We need 600 ears a year, four per machine. Two of them hold the roller that carries the upper run of a rubber track, one at each end of its shaft.

Take the roller axis as datum. An M16 bolt clamps the shaft's end to the ear. Its flange is 35 mm across. The ear stands on the inner face of a frame side plate. The inner plate's top edge is 20 mm below the axis, the outer plate's 57 mm below. The same ear must suit both. An M8 cover bolt comes through the outer plate 15 mm forward of and 97 mm below the axis, and its tip needs room.

The track bends over the roller at a radius of 70 mm and presses it down with up to 5.5 kN, shared by two ears. Expect packed mud.

The lower of the two side plates sets the length. Its edge is 57 mm below the axis, so the ear reaches down 100 mm and laps that plate by 43 mm for welding. On the higher plate the lap is 80 mm, and one shape serves both.

It is laser cut from 20 mm S355 and its 17.5 mm hole is drilled in a jig. Under 2.75 kN the stress is small; the thickness gives the clamped shaft a stiff seat. The foot is 95 mm wide and tapers to 68 mm at the top. The top edge lies 34 mm above the axis, which supports the whole bolt flange and stays well inside the track's 70 mm radius.

A notch 20 mm wide and 13 mm deep in the foot leaves 6 mm round the M8 bolt's tip.

The part in OpenSCAD (millimetres):

```openscad
// Roller ear.

$fn = 96;
eps = 1;

CLEAR_16 = 17.5;  // clearance hole
TOP_ROLLER = [225, 382];
EAR_T = 20;
HATCH_BOLTS = [[240, 285], [482, 283], [482, 188], [235, 82]];

BOTTOM = -100;
TOP = 34;
BOTTOM_R = 4;
TOP_R = 25;

RELIEF_W = 20;
RELIEF_TOP = -87;
RELIEF_R = 8;

x = HATCH_BOLTS[0][0] - TOP_ROLLER[0];

module rounded(r) {
    offset(r = r) offset(delta = -r)
        polygon([[-40, BOTTOM], [55, BOTTOM], [36, TOP], [-32, TOP]]);
}

// large radii at the top, small ones at the foot
module outline() {
    hull() {
        rounded(TOP_R);
        intersection() {
            rounded(BOTTOM_R);
            translate([-50, BOTTOM - eps]) square([120, 40]);
        }
    }
}

// for the tip of a hatch bolt
module relief() {
    hull() {
        for (side = [-1, 1])
            translate([x + side * (RELIEF_W / 2 - RELIEF_R), RELIEF_TOP - RELIEF_R])
                circle(r = RELIEF_R);
        translate([x - RELIEF_W / 2, BOTTOM - eps])
            square([RELIEF_W, eps]);
    }
}

module ear() {
    rotate([90, 0, 0])
        linear_extrude(height = EAR_T, center = true)
            difference() {
                outline();
                relief();
                circle(d = CLEAR_16);
            }
}

ear();
```
